Installers and electricians need to read a transformer's ratings on the right-hand end of its outdoor cabinet, through years of rain, sun and wiping by hand. The plate that carries them lies on a flat painted steel wall with three 3.4 mm holes, placed from the plate's centre at 54.5 mm left and right, 39 mm up, and on the centreline 54.5 mm down; cable glands begin 111 mm above that centre, nothing else is near, and 300 plates are used a year.

The plate bears no load; it has to stay flat, legible and free of rust. I use 1.5 mm aluminium 5052-H32, laser cut, deburred and lacquered grey, ready for marking. It weighs about 56 g (118 × 118 × 1.5 mm at 2.68 g/cm³).

The outline is 118 mm square, which leaves 4.5 mm from the outer rivet centres to the edge. Corners of 5 mm radius do not catch a cleaning cloth or a hand.

Sealed blind rivets of 3.2 mm hold it, so the wall holes stay watertight and nobody has to reach behind the wall. The plate's holes are 3.7 mm, wider than the wall's 3.4 mm, so that all three line up despite small errors in either pattern.

With two holes high and one low, the plate cannot be riveted on upside down. All three sit near the edges and leave the middle free for text.

The part in CadQuery (millimetres):

```python
"""Rating plate."""

import cadquery as cq

LABEL = 118
LABEL_T = 1.5
RIVET_HOLE, RIVET_EDGE, RIVET_DROP = 3.4, 4.5, 20
SIDES = (-1, 1)
LABEL_HOLES = [(s * (LABEL / 2 - RIVET_EDGE), LABEL / 2 - RIVET_DROP) for s in SIDES] + [(0, RIVET_EDGE - LABEL / 2)]
corner = 5
d = RIVET_HOLE + 0.3

result = (
    cq.Workplane("XY")
    .rect(LABEL, LABEL)
    .extrude(LABEL_T)
    .edges("|Z")
    .fillet(corner)
    .faces(">Z")
    .workplane(origin=(0, 0, LABEL_T))
    .pushPoints(LABEL_HOLES)
    .hole(d)
)
```
